- Piston rod of a double-acting cylinder that tilts a glass pane. Stroke 207 mm.
- Datum: the flat of the rod eye, which is welded on and has an 8 mm pilot hole, 3.5 mm deep.
- The piston bears on the rod 292 mm from the datum. It is bored 24 mm, with a 0.5 mm chamfer at the end that bears on the rod, and sealed to the rod by a 21 × 2 O-ring.
- An M24 × 2 nut, 24 mm high, seats 324 mm from the datum. The rod may reach 354 mm, where it meets the cylinder's cap.
- Gland bore and seals for a 35 mm rod.
- Push 88 kN, pull 69 kN. Extended, the pins are 629 mm apart.
- Rain and dust; 120 a year.

Buckling comes first. A 35 mm bar over the full 629 mm is too stocky for Euler's formula, whose 378 kN would mean 393 MPa, above yield. By Johnson's it would carry about 260 kN, almost three times the push, so plain S355 will do.

The weak places are at the piston end. In a pull, the grooves of 21 mm diameter carry 69 kN at 200 MPa. In a push, the piston bears on a narrow shoulder of about 310 mm², at some 255 MPa. Both stay under the yield, which is 345 MPa for S355 of this thickness.

The end is turned to 24 mm for piston and nut, with one groove as thread relief and one for the O-ring. The thread runs 6 mm past the nut, and the tail stops on the cap. At the eye the rod is coned from 35 to 15 mm over 7 mm, so the weld goes deep, and a small pilot centres the eye. The running length is ground and hard-chromed against rain, dust and seal wear.

The model, in build123d:

```python
"""Rod, drawn in. z runs toward the eye, from the pin at the cylinder's foot; the eye's flat, the datum, is at z = 398."""

from build123d import *

RUN = 0.04  # an f7 diameter is drawn this much under nominal
ROD_D = 35
CLOSED = 422
EYE_FLAT = 24
EYE_PILOT_D, EYE_PILOT, ROD_ROOT_D, ROD_BEVEL = 8, 3, 15, 7  # a pilot centres the eye; the rod is coned down for a deep weld
PISTON_FROM = 68
PISTON_L = 38
PISTON_SEAT = 24
PISTON_TAIL = 24
NUT_RECESS = 6
ROD_RING_AT = 92
CUT = Mode.SUBTRACT


def outline(*corners):
    """A polygon of (x, y) corners; (x, y, r) is a rounded one."""
    if sum(a[0] * b[1] - a[1] * b[0] for a, b in zip(corners, corners[1:] + corners[:1])) < 0:
        corners = corners[::-1]
    with BuildSketch(mode=Mode.PRIVATE) as shape:
        with BuildLine():
            Polyline(*[corner[:2] for corner in corners], close=True)
        make_face()
        for x, y, *radius in corners:
            if radius:
                fillet(shape.vertices().sort_by_distance((x, y, 0))[0], radius[0])
    return shape.sketch


def profile(*points):
    """Half the section of a turned piece, from (radius, z) points."""
    return Plane.XZ * outline(*points)


def groove(inner, outer, start, width):
    return profile((inner / 2, start), (outer / 2, start), (outer / 2, start + width), (inner / 2, start + width))


PILOT_R = (EYE_PILOT_D - 0.1) / 2
ROD_FROM, ROD_TO, PISTON_TO = PISTON_FROM - PISTON_TAIL, CLOSED - EYE_FLAT, PISTON_FROM + PISTON_L
ROD = [(PISTON_SEAT / 2 - 1.5, ROD_FROM), ((PISTON_SEAT - RUN) / 2, ROD_FROM + 1.5), ((PISTON_SEAT - RUN) / 2, PISTON_TO),
       (ROD_D / 2 - 1.5, PISTON_TO), ((ROD_D - RUN) / 2, PISTON_TO + 4), ((ROD_D - RUN) / 2, ROD_TO - ROD_BEVEL), (ROD_ROOT_D / 2, ROD_TO), (PILOT_R, ROD_TO), (PILOT_R, ROD_TO + EYE_PILOT)]
NUT_SEAT = PISTON_FROM + NUT_RECESS
ROD_GROOVES = ((NUT_SEAT + 1, 4, 21), (ROD_RING_AT, 3, 21))  # the thread's relief, and the O-ring under the piston

with BuildPart() as part:
    revolve(profile((0, ROD_FROM), *ROD, (0, ROD_TO + EYE_PILOT)), Axis.Z)
    for start, width, root in ROD_GROOVES:
        revolve(groove(root, ROD_D, start, width), Axis.Z, mode=CUT)

result = part.part
```
